The robot's hull floods on purpose, and its hoisting eye sticks up through a slot in the lid. That slot is the hull's highest point. The last air must get out there, but sludge must not get in. If the main water filter below chokes, water should still be able to force its way in here.

Datum is the eye's centre. At lid level the eye is 10 mm thick and 48 mm long, fore and aft. The slot is 14 × 52 mm. The lid's underside lies 2.4 mm above two narrow ledges: one 10 mm wide that runs 12 mm ahead from the eye's front end, and a 5 mm thick plate edge directly behind it. Nothing supports the sides. One per robot, 60 a year, replaced at service.

Rubber would seal the slot but trap the air, so this is a filter: a flat collar of water-repellent polypropylene needle felt, 25 microns, cut from 3 mm sheet.

The opening is 10 × 48 mm, a close fit round the eye. The rim is 12 mm wide all round, which makes it 34 × 72 mm. Since the slot leaves 2 mm round the eye, 10 mm of felt lies under the lid on every side.

Between lid and ledges the felt is squeezed from 3 to 2.4 mm, which holds both ends without any fastener. The long sides are left free on purpose. Air passes through them on the way out, and if the hull must fill in a hurry, outside pressure bends them inward. To replace it, lift the lid and slip a new one over the eye.

CAD program (FreeCAD, mm):

```python
"""Eye collar. Water-repellent polypropylene needle felt, 25 microns: it keeps sludge out of the lid's slot and lets the last air out.
The lid pinches its ends on the two ledges; its sides are free, and give way inward if the main water filter is choked.
The origin lies level with the ledges, 33 mm straight below the eye's centre; y runs fore and aft, z up."""

import FreeCAD as App
import Part
from FreeCAD import Vector

LUG = 10
MAT_T = 3
HOIST_R = 24
COLLAR_RIM = 12  # width of the felt round the eye, and length of the ledge ahead of the eye

width = LUG + 2 * COLLAR_RIM
length = 2 * (HOIST_R + COLLAR_RIM)

collar = Part.makeBox(width, length, MAT_T, Vector(-width / 2, -length / 2, 0))
corners = [e for e in collar.Edges if abs(e.CenterOfMass.z - MAT_T / 2) < 1e-6]
collar = collar.makeFillet(4, corners)
collar = collar.cut(Part.makeBox(LUG, 2 * HOIST_R, MAT_T, Vector(-LUG / 2, -HOIST_R, 0)))

result = collar
Part.show(result)
```
